- Carries the last figure of the year behind a window in a watch dial; ten figures are printed on it later. It turns 36 degrees each new year.
- Datum: its axis and the shoulder of its hub. The seat above the shoulder is 1.51 mm across.
- Window: 1.6 high, centred level with the axis, to its left. The part of the window between 1.9 and 4.25 mm from the axis shows tens and units, in equal shares.
- The tens are on another disc, whose face lies 0.1 below the shoulder and must show beyond this one's edge.
- A moon disc passes 0.4 above the shoulder.
- It should match the dial's dark purple lacquer. No load but its own step.
- 50 a year.

The edge of this disc is the line between the two figures. Half of the space from 1.9 to 4.25 mm ends at 3.08, so the radius is 3.1. The units then have a band 1.2 wide, and the tens show beyond it.

With ten figures on a radius of 2.5, the next one stands 1.47 mm above or below. Figures up to about 1.1 high therefore stay hidden until their year.

The height allows little: 0.3 mm sheet leaves 0.1 under the moon disc, less the lacquer.

There is no load to speak of, so the material follows the finish. C260 brass takes the same purple lacquer as a brass dial. The disc is laser-cut, its bore drilled small and reamed to 1.5 for a press on the hub, then deburred, and painted with the bore plugged. A drill alone cuts a few hundredths wide, lacquer in the bore would narrow it by as much, and the press is only 0.01. It needs no teeth, as the hub turns it.

The part in CadQuery (millimetres):

```python
"""Year disc."""

import cadquery as cq

THIN = 0.3  # strip for wheels, stars, levers and numerals
HUB_D = 1.9, 1.8, 1.7, 1.6, 1.5, 1.4  # each level has its own seat on a hub, and is pressed home against the step below
YEAR_R = 3.1

d = 2 * YEAR_R
bore = HUB_D[4]
thick = THIN

result = cq.Workplane("XY").circle(d / 2).circle(bore / 2).extrude(thick)
```
